Design the seal between a printed nylon cable cover and the 4 mm steel plate it is screwed to, on the outside of the robot's elbow.

Both have the same teardrop outline: 76 mm radius round the joint's axis, 52 mm radius round a point 151 mm along x, joined by tangents. Four M4 screws hold the rim at x = 42, y = ±63 and x = 127, y = ±49. Round each, a Ø6.4 collar on the cover reaches down to the plate and sets the gap at 1.8 mm. The round end has no rim screw, so the cover can bow up a little there. The cover's wall is about 3.5 mm thick.

It has to keep out coolant spray (IP65) without lifting the cover. One per robot, 25 a year.

The trouble spot is the big round end, where no rim screw holds the cover down. A thin, hard gasket would lose contact as soon as the nylon bowed.

I use soft closed-cell foam, 3 mm thick, in the 1.8 mm gap. It is squeezed by 40% at the screws, and the cover can rise 1.2 mm before the foam is back at its free thickness. Being soft, it pushes little on the cover.

It is a 7 mm band inside the teardrop outline, twice the width of the cover's wall, so the wall still lands on it if the parts are a little out of line. At the four screws the band widens into Ø12.2 eyes with Ø6.6 holes. The Ø6.4 collars pass through these, so the collars and not the foam take the screws' force.

Laser cutting from sheet needs no tool.

The model, in CadQuery:

```python
"""J3 cable gasket."""

import math
import cadquery as cq

RUBBER_SHEET = 1.2
CABLE_FOAM = 3
STOP_COLLAR = 6.4  # under a printed cover's screws: it meets the seat through the foam
J2_COVER_ROWS = [(0, 84, 128, 50), (19, 82, 126, 50), (39, 69, 120, 48), (55, 50, 113, 44)]
CABLE_COVER_SCREWS = dict(J2=(76, 38), J3=(50, 38))
J3_COVER_ROWS = [(0, 76, 151, 52), (15, 75, 144, 52), (31, 70, 120, 51), (45, 60, 80, 46)]
RIM_SCREW_AT = dict(J2=30, J3=42)
THREADS = {3: (0.5, 3.4, 5.5, 2.5), 4: (0.7, 4.5, 7, 3), 5: (0.8, 5.5, 8.5, 4), 6: (1, 6.6, 10, 5), 8: (1.25, 9, 13, 6),
           10: (1.5, 11, 16, 8), 12: (1.75, 14, 18, 10), 16: (2, 18, 24, 14)}


def teardrop(r, reach, tail_r):
    """Two circles joined by their tangents: one on the origin, one `reach` away."""
    lean = math.acos((r - tail_r) / reach)
    c, s = math.cos(lean), math.sin(lean)
    return (
        cq.Workplane("XY")
        .moveTo(r * c, r * s)
        .threePointArc((-r, 0), (r * c, -r * s))
        .lineTo(reach + tail_r * c, -tail_r * s)
        .threePointArc((reach + tail_r, 0), (reach + tail_r * c, tail_r * s))
        .close()
    )


def gasket(outer, inner, screws, m, sheet=RUBBER_SHEET):
    """Drawn as cut. Rubber goes under the metal covers, and foam under the printed ones."""
    hole = THREADS[m][1] if sheet == RUBBER_SHEET else STOP_COLLAR + 0.2
    spots = cq.Workplane("XY").pushPoints(screws)
    return (
        outer.extrude(sheet)
        .cut(inner.extrude(sheet))
        .union(spots.circle(hole / 2 + 2.8).extrude(sheet))
        .cut(spots.circle(hole / 2).extrude(sheet))
    )


CABLE_COVERS = dict(J2=J2_COVER_ROWS, J3=J3_COVER_ROWS)


def cable_cover_screws(axis):
    """Two screws through the face, and four sunk at the rim."""
    _, r, reach, tail = CABLE_COVERS[axis][0]
    u, v = CABLE_COVER_SCREWS[axis]
    return [(u, v), (u, -v)], [(x, s * round(r - (r - tail) * x / reach - 6.5)) for x in (RIM_SCREW_AT[axis], reach - 24) for s in (-1, 1)]


axis = "J3"

_, r, reach, tail = CABLE_COVERS[axis][0]

result = gasket(teardrop(r, reach, tail), teardrop(r - 7, reach, tail - 7), cable_cover_screws(axis)[1], 4, CABLE_FOAM)
```
